Valves and regulators in a gas cabinet stand in front of an 8 mm aluminium panel, and each needs a support that holds its gas line's axis 46 mm from the panel's face, with room for other tubes behind the line. The valve or regulator, up to 58 mm in diameter, has its axis 11 mm above a flat base with two M5 threads, 9 mm deep and 12.7 mm to each side of the line; the panel can be tapped M5 wherever the support needs it, but neighbouring pipework leaves only 43 mm to each side of the line. Welding shrinks the lines unevenly, so each support must shift 2 mm both ways along its line, and it must come off the panel from the front with its valve still attached. It carries the valve's weight and the push of a hand, indoors at 10 to 40 °C; 1,800 are needed a year.

With the axis 11 mm above the valve's base, a 46 mm stand-off leaves 35 mm for the support. At 1,800 a year a block sawn from aluminium flat bar, then counterbored and slotted, needs no die or mould.

Two screws come up from behind into the valve. Their 10 mm counterbores leave a 4.5 mm web, so an M5 x 12 screw reaches 7.5 mm into the 9 mm thread. These screws stay put when the block comes off the panel.

Two more go into the panel from the front, 34 mm to each side of the line. There the 10 mm wide counterbores just clear a 58 mm regulator, so a straight key reaches the heads. The block ends at 41 mm, inside the 43 mm allowed.

The panel screws pass through slots 6 mm wide with 4 mm between end centres, which gives the 2 mm shift each way. Their counterbores are equally stretched, so the heads move too. The block is 24 mm long along the line.

The part in build123d (millimetres):

```python
"""Riser."""

from build123d import *

CLEAR = {4: 4.5, 5: 5.5, 6: 6.6, 8: 9}
MOUNT_Y = 12.7
RISER = (35, 34)
RISER_L, RISER_EDGE, RISER_WEB, RISER_SLOT, COUNTERBORE = 24, 7, 4.5, 6, 10
RISER_SLIDE = 2  # each way along the line: it takes up weld shrinkage, gasket crush and the lengths of bought parts
UP, CUT = (Align.CENTER, Align.CENTER, Align.MIN), Mode.SUBTRACT


def step(d, z0, z1, mode=Mode.ADD):
    """A cylinder on the z axis."""
    with Locations((0, 0, z0)):
        Cylinder(d / 2, z1 - z0, align=UP, mode=mode)


def bore(d, z0, z1):
    step(d, z0, z1, CUT)


def riser(high, span):
    """A valve or regulator is screwed to it from below; its slots take the screws into the panel, from the front."""
    with BuildPart() as part:
        Box(RISER_L, 2 * (span + RISER_EDGE), high, align=UP)
        with GridLocations(0, 2 * MOUNT_Y, 1, 2):
            bore(CLEAR[5], 0, high)
            bore(COUNTERBORE, 0, high - RISER_WEB)
        for wide, z in ((RISER_SLOT, 0), (COUNTERBORE, RISER_WEB)):
            with BuildSketch(Plane.XY.offset(z)), GridLocations(0, 2 * span, 1, 2):
                SlotCenterToCenter(2 * RISER_SLIDE, wide)
            extrude(amount=high, mode=CUT)
    return part.part


result = riser(*RISER)
```
